Three capacitor cans in each rectifier count as live at 400 V and stand only 3.25 mm from the earthed steel side wall. They are held by their pins alone, so a knock can tilt them. Insulate the wall beside them.

Heights are from the case's underside, lengths from its rear edge. The cans are 30 mm in diameter, with centres at 146, 181 and 212 mm, and reach from 5.6 to 35.6 mm in height. The edge of their circuit board also faces the wall, at 4 to 5.6 mm.

The wall is flat from 2 mm upward, and the lid's underside is at 40.7 mm. One of the lid's tabs lies directly against the wall. It is 12 mm wide, centred at 196.5 mm, and comes down to 30 mm. From 230 mm onward the wall has slots for a moving latch, which must stay free.

The air is at up to about 63 °C. Quantity: 4,000 a year, two per system.

A tilted can could touch the steel, so the wall needs a solid barrier and not just distance. Polycarbonate film of 0.25 mm gives that and takes almost nothing from the 3.25 mm gap. It is flame-retardant, die-cut from the roll and stuck to the wall.

The piece is 100 mm long, from 128 to 228 mm. It passes the rear can by 3 mm and the front one by 1 mm, and stops 2 mm short of the latch's slots. In height it runs from 3 to 39 mm. It thus starts above the bend, where film would lift, covers the board's edge and ends 3.4 mm above the cans.

The lid's tab must lie on bare wall, or the film would hold it off and be scraped when the lid goes on. A notch 14 mm wide and 10 mm deep clears it by 1 mm at the sides and below. The notch falls between two cans, whose round sides are about 4.9 mm from the tab.

The part in build123d (millimetres):

```python
"""Wall liner. Between the bulk capacitors and the case's wall, notched for the lid's tab.

Drawn lying flat: x is the length from the case's rear edge (the constants' Y), y the height from its underside (their Z).
"""

from build123d import *

RELIEF = 1
FILM = 0.25
LID_TAB_W = 12
LID_SCREW_Z = 35
LID_TAB_Y = (14, 116, 196.5)  # the last lies midway between two bulk capacitors
WALL_LINER_Y, WALL_LINER_Z = (128, 228), (3, 39)


def span(middle, size):
    return middle - size / 2, middle + size / 2


def patch(xs, ys, mode=Mode.ADD):
    with Locations((min(xs), min(ys))):
        Rectangle(abs(xs[1] - xs[0]), abs(ys[1] - ys[0]), align=Align.MIN, mode=mode)


def holes(points, d):
    with Locations(*points):
        Circle(d / 2, mode=Mode.SUBTRACT)


def flat(areas, drills, t, r=1):
    """A flat piece: rectangles joined, corners rounded, and holes as (points, diameter)."""
    with BuildPart() as plate:
        with BuildSketch() as outline:
            for xs, ys in areas:
                patch(xs, ys)
            fillet(outline.vertices(), r)
            for points, d in drills:
                holes(points, d)
        extrude(amount=t)
    return plate.part


(rear, front), notch = WALL_LINER_Y, span(LID_TAB_Y[-1], LID_TAB_W + 2 * RELIEF)

result = flat([(WALL_LINER_Y, (WALL_LINER_Z[0], LID_SCREW_Z - 6)), ((rear, notch[0]), WALL_LINER_Z), ((notch[1], front), WALL_LINER_Z)], [], FILM)
```
